A cross wall in a rackmount battery case stops two sliding packs, holds their fixed power sockets and supports the rear of a central beam with about 180 N. From the case's centre (x), its underside (z) and the wall's rear face (y forward, mm), the packs are centred at x ±102.6 and stop at y 1.2; each carries a plug nose 18 x 46 at x 26.1 and -179.1, z 46.7, needing 2 of float all round, with socket screws 32 above and below, and a rear handle 100 wide that spans z 27.7 to 92.7. The beam's tongues are 1.2 x 20 at z 35 and 85, floor screws come up at y -7.5, x ±30, ±110 and ±195, cover screws come down at y 19, x 0 and ±181, and the wall drops in between case flanges 403 apart, from floor z 1.2 to cover z 126.8; 2,000 a year.

The wall must be fixed at floor and cover, and it goes in from above after the case is coated. A Z shape allows both: the foot turns back 13.5 and the top flange forward 26. I punch and bend it from 1.2 mm DC01 steel and powder coat it. At 402 wide it passes between the case flanges.

All nine fixing points are extruded collars tapped M3, with 2.3 of thread in thin sheet. The plug windows are 22 x 50, which gives the 2 of float. The socket screws are countersunk on the front, so the packs land on a flat face.

The handle windows are 108 x 71. Beside them the beam's 180 N puts 90 N of shear across each window; the 23.5 high strip below sees about 22 MPa if the strip above takes half. The beam's slots are 2.5 x 21, loose enough to assemble.

The part in CadQuery (millimetres):

```python
"""Bulkhead. Its web's rear face lies on y = 0."""

import cadquery as cq

T = 1.2
COVER_T = 1
BRACKET_T = 1.5
FLANGE = 15
M3 = 3
COLLAR_H = 1.1
SINK_D, SINK_HOLE = 6, 4.6
WIDTH = 433
HEIGHT = 127.8
TOP = HEIGHT - COVER_T
BETWEEN = WIDTH / 2 - FLANGE - 0.5  # half the room between the top flanges
REAR_SCREWS_X, REAR_ROW_Y = (-181, 0, 181), 95
BULKHEAD_Y = 76
BULKHEAD_FOOT = 13.5
BULKHEAD_SCREWS = [(x, BULKHEAD_Y - 7.5) for x in (-195, -110, -30, 30, 110, 195)]  # the outer ones lie over the rack rails
TONGUES_Z, TONGUE_H = (35, 85), 20
PLUG_X = -76.5
PLUG_Z = 44
NOSE = (18, 46, 24)
DRAWER_SCREWS_Z = (-32, 32)
HANDLE_Z = 72
HANDLE_TOP = 18
BAIL = (94, 44)
BAIL_D = 6
BAYS_X = (102.6, -102.6)
PACK_Z = T + BRACKET_T


def collars(body, points, z, way):
    """Extruded collars on the flange face at z that looks up (way 1) or down (way -1), tapped M3."""
    face = cq.Workplane("XY", origin=(0, 0, z))
    rings = face.pushPoints(points).circle((M3 + T) / 2).extrude(way * COLLAR_H)
    bores = face.pushPoints(points).circle(M3 / 2).extrude(2 * T, both=True)
    return body.union(rings).cut(bores)


def windows(body, points, width, height):
    """Rectangular openings through the web, centred on the (x, z) points."""
    return body.cut(cq.Workplane("XZ").pushPoints(points).rect(width, height).extrude(-T))


row = REAR_ROW_Y - BULKHEAD_Y
bulkhead = (
    cq.Workplane("YZ")
    .moveTo(-BULKHEAD_FOOT, T)
    .lineTo(-T, T)
    .tangentArcPoint((T, 3 * T), relative=False)
    .lineTo(T, TOP - 2 * T)
    .tangentArcPoint((2 * T, TOP - T), relative=False)
    .lineTo(row + 7, TOP - T)
    .lineTo(row + 7, TOP)
    .lineTo(2 * T, TOP)
    .tangentArcPoint((0, TOP - 2 * T), relative=False)
    .lineTo(0, 3 * T)
    .tangentArcPoint((-T, 2 * T), relative=False)
    .lineTo(-BULKHEAD_FOOT, 2 * T)
    .close()
    .extrude(BETWEEN, both=True)
)
bulkhead = collars(bulkhead, [(x, row) for x in REAR_SCREWS_X], TOP - T, -1)
bulkhead = collars(bulkhead, [(x, y - BULKHEAD_Y) for x, y in BULKHEAD_SCREWS], 2 * T, 1)

# windows for the pack's plug and its rear handle
plug, handle = PACK_Z + PLUG_Z, PACK_Z + HANDLE_Z
bail_low, bail_high = handle - BAIL[1] - BAIL_D, handle + HANDLE_TOP + 3
bulkhead = windows(bulkhead, [(bay + PLUG_X, plug) for bay in BAYS_X], NOSE[0] + 4, NOSE[1] + 4)
bulkhead = windows(
    bulkhead,
    [(bay, (bail_low + bail_high) / 2) for bay in BAYS_X],
    BAIL[0] + BAIL_D + 8,
    bail_high - bail_low,
)
bulkhead = windows(bulkhead, [(0, z) for z in TONGUES_Z], 2.5, TONGUE_H + 1)

# countersunk drawer screws, from the web's front face
result = (
    bulkhead.copyWorkplane(cq.Workplane("ZX", origin=(0, T, 0)))
    .pushPoints([(plug + z, bay + PLUG_X) for bay in BAYS_X for z in DRAWER_SCREWS_Z])
    .cskHole(SINK_HOLE, SINK_D, 90)
)
```
